A toy excavator turns by hand on a fixed post and has to stay where it is left. This piece keeps it on the post and presses on the friction ring.

Heights are from the post's top. The post is 7.6 mm across, with a 1.8 mm hole for a tapping screw of 2.3 mm. Two slots in its top lie opposite each other, 1.8 mm wide and 1.3 mm deep, from 2.3 mm off the axis to the edge. The turning hub has a recess 12.6 mm across, whose floor is at −1.2 mm; an O-ring, 8 mm inside and 1.5 mm thick, lies on it round the post.

The excavator weighs 130 g and is tipped up by 75° when the toy changes form. Children will spin it for hours, and nothing may work loose. 100,000 a year.

Spinning drags the ring round, and the ring drags whatever lies on it. A plain washer would pass that on to the screw and undo it. The cap therefore has two small keys underneath, 1.6 mm wide and 1.1 mm deep, which sit in the post's slots and stop it turning.

It rests on the top of the post, not on the ring. The gap for the ring is then always 1.2 mm, a squeeze of 20%, however hard the screw is tightened.

The disc is 11.6 mm across, so it covers the ring, which is 11 mm outside, and still clears the recess by about half a millimetre all round. It is 1.5 mm thick with a 2.6 mm hole. ABS is stiff enough at that size, and the piece is injection moulded, parted at its underside.

CAD program (FreeCAD, mm):

```python
"""Slew cap."""

import math
import FreeCAD as App
import Part
from FreeCAD import Vector

WALL = 1.5
DRAFT = 1.0
CLEAR_D = 2.6


def rect(u0, u1, v0, v1, z):
    """A closed rectangle at height z."""
    return Part.makePolygon([Vector(u0, v0, z), Vector(u1, v0, z), Vector(u1, v1, z), Vector(u0, v1, z), Vector(u0, v0, z)])


def prism(u0, u1, v0, v1, a, b, draft=DRAFT):
    """The rectangle extruded from a, where it has its size, to b, narrowing by the draft."""
    inset = abs(b - a) * math.tan(math.radians(draft))
    return Part.makeLoft([rect(u0, u1, v0, v1, a), rect(u0 + inset, u1 - inset, v0 + inset, v1 - inset, b)], True, True)


def both(solid):
    """On the left and on the right."""
    return [solid, solid.mirror(Vector(0, 0, 0), Vector(0, 1, 0))]


cap = Part.makeCone(5.8, 5.7, WALL)
rim = [e for e in cap.Edges if abs(e.CenterOfMass.z - WALL) < 1e-4]
cap = cap.makeFillet(0.6, rim)
cap = cap.cut(Part.makeCylinder(CLEAR_D / 2, WALL + 2, Vector(0, 0, -1)))
cap = cap.multiFuse(both(prism(-0.8, 0.8, 2.4, 3.6, 0, -1.1)))  # keys it to the post, so that slewing doesn't undo the screw

result = cap.removeSplitter()
Part.show(result)
```
